- Joins a gripper's beam to a robot's tool face and centres one on the other.
- Datum: centre of the tool face, z toward the robot.
- Tool face (ISO 9409-1-50-4-M6): recess 31.5 H7, 6.5 mm deep; four M6 at 45° on a 50 mm circle, threaded to a depth of 8.6 mm, the first 0.5 mm countersunk; a 6 H7 hole at 270° on the same circle.
- Beam: a flat roof 4 mm thick with a 30 mm hole, and the same five holes as the tool face.
- Four M6 × 20 screws go through beam and adapter into the robot; one 6 × 18 dowel goes through all three.
- 5 kg in all, 28 N·m peak about the axis.
- The gripper must return to the same place after a change.
- 4,000 a year.

The screws settle the thickness. Of their 20 mm, 4 mm lie in the roof. A 9 mm disc leaves 7 mm in the robot, 6.5 mm of it in thread: just over one diameter, and 1.6 mm short of the thread's end.

It is turned from 6061-T6, since both faces and both spigots must share an axis. The upper spigot is 31.45 mm and 4 mm high; it enters the recess with 0.025 mm on the radius and doesn't touch its floor. The lower one, 29.9 mm and 4 mm long, centres the beam and ends level with the inside of its roof. A 20 mm bore lightens the middle.

The disc is 70 mm across, which leaves 6.7 mm of metal outside the 6.6 mm screw holes. The dowel is pressed into a reamed hole and gives the angle. That hole lies within 0.02 mm of its place to the upper spigot, or pin and spigot would fight each other. Anodising keeps the faces from wearing when grippers are changed.

CAD program (FreeCAD, mm):

```python
"""Gripper adapter."""

import math
import FreeCAD as App
import Part
from FreeCAD import Vector

PILOT_PLAY = 0.05
TOOL_RECESS = (31.5, 6.5)
TOOL_BOLT_R = 25
ADAPTER = (70, 9)
BEAM_TOP = -ADAPTER[1]
CLEARANCE = {2: 2.4, 3: 3.4, 4: 4.5, 6: 6.6}


def polar(r, angle):
    return (r * math.cos(math.radians(angle)), r * math.sin(math.radians(angle)))


def spaced(n):
    """Angles of n screws that straddle the x axis."""
    return [(k + 0.5) * 360 / n for k in range(n)]


def bolt_circle(r, n):
    return [polar(r, a) for a in spaced(n)]


def chamfered(corners):
    """A half section from corners (r, z), or (r, z, chamfer)."""
    out = []
    for before, corner, after in zip(corners[-1:] + corners, corners, corners[1:] + corners[:1]):
        here = corner[:2]
        if corner[2:]:
            for other in (before, after):
                t = corner[2] / math.dist(here, other[:2])
                out.append(tuple(a + (b - a) * t for a, b in zip(here, other)))
        else:
            out.append(here)
    return out


def half_section(corners):
    points = [Vector(r, 0, z) for r, z in chamfered(corners)]
    return Part.Face(Part.makePolygon(points + points[:1]))


def holes(points, d, depth):
    return [Part.makeCylinder(d / 2, depth, Vector(x, y, -depth)) for x, y in points]


def drill(part, patterns):
    """Cuts named hole patterns into the part that is being built."""
    for pattern in patterns.values():
        for hole in pattern:
            part = part.cut(hole)
    return part


ADAPTER_SPIGOT = TOOL_RECESS[0] / 2 - 0.025
ADAPTER_SECTION = [(10, BEAM_TOP - 4, 0.5), (15 - PILOT_PLAY, BEAM_TOP - 4, 0.5), (15 - PILOT_PLAY, BEAM_TOP), (ADAPTER[0] / 2, BEAM_TOP, 0.5), (ADAPTER[0] / 2, 0, 0.5),
                   (ADAPTER_SPIGOT, 0), (ADAPTER_SPIGOT, 4, 0.5), (10, 4, 0.5)]
ADAPTER_HOLES = {"tool screws": holes(bolt_circle(TOOL_BOLT_R, 4), CLEARANCE[6], ADAPTER[1] + 0.5),
                 "dowel": holes([(0, -TOOL_BOLT_R)], 6, ADAPTER[1] + 0.5)}

piece = half_section(ADAPTER_SECTION).revolve(Vector(0, 0, 0), Vector(0, 0, 1), 360)
piece = drill(piece, ADAPTER_HOLES)

result = piece
Part.show(result)
```
